The spindle housing of a tile saw is cast aluminium, held up against the head by two pairs of M6 socket screws from below. Each pair needs a piece under its heads.

Datum is the spindle's axis.

- The heads are 10 mm across. The screws stand 31 mm to each side of the axis and pass through 6.6 mm holes in the housing.
- They bear on flat ledges 16 mm below the axis, from 23 to 37 mm out.
- Between the ledges the housing bulges down as a barrel of 28 mm radius.
- Each screw pulls with about 6 kN, which would dent the casting under a bare head.
- Fitters work overhead and lose small loose parts, so one piece should serve both screws.
- Work slides past underneath: stay within 31 mm below the axis.
- Water and slurry splash it.

Two pairs per saw make 6,000 pieces a year.

One strip with an ear under each screw head, passing below the barrel, gives the fitter a single part to hold. It is mild steel, 2 mm thick and 16 mm wide, laser-cut, formed and zinc plated.

Under a bare 10 mm head, 6 kN on 44 mm² is about 135 MPa. Through 2 mm of steel the load spreads to about 14 mm across, but the strip bends away from the ledge 26 mm out and the ledge ends at 37 mm. That leaves about 100 mm², and the pressure falls to roughly 60 MPa, which the casting can take.

The ears lie flat on the ledges, so the screws clamp through solid metal. From there the strip slopes down at 45 degrees and rounds the barrel with 0.5 mm of air; if it touched, it would lift the ears. Its lowest point is 30.5 mm below the axis, inside the limit, and that rules out 3 mm strip. The 6.6 mm holes are drilled after forming, as their spacing depends on the bends.

CAD program (FreeCAD, mm):

```python
"""Strap."""

from math import cos, radians, sin, tan

import FreeCAD as App
import Part
from FreeCAD import Vector

HOUSING_LEDGE = -16
HOUSING_R = 28
HOUSING_BOLT_X = 31
STRAP_T = 2
STRAP_W = 16

STRAP_EAR = HOUSING_LEDGE - STRAP_T / 2  # the ears seat on the ledge, so the screws clamp through solid metal
STRAP_HOLES = [(x, 0) for x in (-HOUSING_BOLT_X, HOUSING_BOLT_X)]

r = HOUSING_R + 0.5 + STRAP_T / 2
apex = -r / cos(radians(45))
knee, end = STRAP_EAR - apex, HOUSING_BOLT_X + 7

# The bends at the knees: radius of the middle line, and centre
bend = 1.5 * STRAP_T
bend_x = knee + bend * tan(radians(22.5))
bend_z = STRAP_EAR - bend

# Inner and outer radii, and how far their 45 degree tangent points lie from the centres
r_in, r_out = r - STRAP_T / 2, r + STRAP_T / 2
c_in, c_out = r_in * cos(radians(45)), r_out * cos(radians(45))
k_top = (bend + STRAP_T / 2) * cos(radians(45))
k_bottom = (bend - STRAP_T / 2) * cos(radians(45))
top, bottom = STRAP_EAR + STRAP_T / 2, STRAP_EAR - STRAP_T / 2

# Middle points of the bends
top_x = bend_x - (bend + STRAP_T / 2) * sin(radians(22.5))
top_z = bend_z + (bend + STRAP_T / 2) * cos(radians(22.5))
bottom_x = bend_x - (bend - STRAP_T / 2) * sin(radians(22.5))
bottom_z = bend_z + (bend - STRAP_T / 2) * cos(radians(22.5))


def line(*points):
    return Part.LineSegment(*[Vector(x, -STRAP_W / 2, z) for x, z in points]).toShape()


def arc(*points):
    return Part.Arc(*[Vector(x, -STRAP_W / 2, z) for x, z in points]).toShape()


outline = Part.Wire([
    # upper face, from right to left
    line((end, top), (bend_x, top)),
    arc((bend_x, top), (top_x, top_z), (bend_x - k_top, bend_z + k_top)),
    line((bend_x - k_top, bend_z + k_top), (c_in, -c_in)),
    arc((c_in, -c_in), (0, -r_in), (-c_in, -c_in)),
    line((-c_in, -c_in), (-bend_x + k_top, bend_z + k_top)),
    arc((-bend_x + k_top, bend_z + k_top), (-top_x, top_z), (-bend_x, top)),
    line((-bend_x, top), (-end, top)),
    line((-end, top), (-end, bottom)),
    # lower face, from left to right
    line((-end, bottom), (-bend_x, bottom)),
    arc((-bend_x, bottom), (-bottom_x, bottom_z), (-bend_x + k_bottom, bend_z + k_bottom)),
    line((-bend_x + k_bottom, bend_z + k_bottom), (-c_out, -c_out)),
    arc((-c_out, -c_out), (0, -r_out), (c_out, -c_out)),
    line((c_out, -c_out), (bend_x - k_bottom, bend_z + k_bottom)),
    arc((bend_x - k_bottom, bend_z + k_bottom), (bottom_x, bottom_z), (bend_x, bottom)),
    line((bend_x, bottom), (end, bottom)),
    line((end, bottom), (end, top)),
])
strap = Part.Face(outline).extrude(Vector(0, STRAP_W, 0))

holes = [
    Part.makeCylinder(6.6 / 2, 4, Vector(x, y, HOUSING_LEDGE - 4))
    for x, y in STRAP_HOLES
]
result = strap.cut(holes)

Part.show(result)
```
